Under a small racing drone, a strap 20 mm wide pulls a 220 g battery up against a flat metal plate. I need something between the two that stops the pack sliding and keeps it off the screw heads.

From the plate's centre, x across and y lengthwise: heads 5.7 mm wide and 1.65 mm high stand at (±15.25, ±15.25), (±6.1, ±35.2) and (±14.25, ±41). All of them must stay free for a hex key, since staff change arms with the rest in place. The plate is 38 mm wide at the middle, where it has a window of 14 x 20 mm. A crash throws the pack against its seat with 37 N.

It will meet dust, grass and sun at 0 to 35 °C, and packs are changed many times a day. Yearly need: 2,000.

Grip and standing height are the whole job, so a flat piece of rubber does it. I die-cut it from self-adhesive EPDM sheet, which bears sun and weather.

The screw heads set the outline. Across, the heads at x = 15.25 leave 24.8 mm between them; the pad is 22 mm wide and clears them by 1.4 mm a side. Lengthwise, the heads at y = 35.2 leave 64.7 mm; at 60 mm the pad clears them by 2.4 mm an end. Every screw stays open to a key.

It is 4 mm thick, so it stands 2.35 mm proud of the heads and can be squeezed by the strap without the pack touching steel. The crash load of 37 N over about 1,040 mm² of backed rubber is under 0.04 MPa. The pad covers the plate's window and has 4 mm of bonded rubber on either side of it. The corners have a 4 mm radius, as square ones peel first.

CAD program (CadQuery, mm):

```python
"""Battery pad."""

import cadquery as cq

PAD, PAD_R = (22, 60, 4), 4

result = (
    cq.Workplane("XY")
    .box(*PAD, centered=(True, True, False))
    .edges("|Z")
    .fillet(PAD_R)
)
```
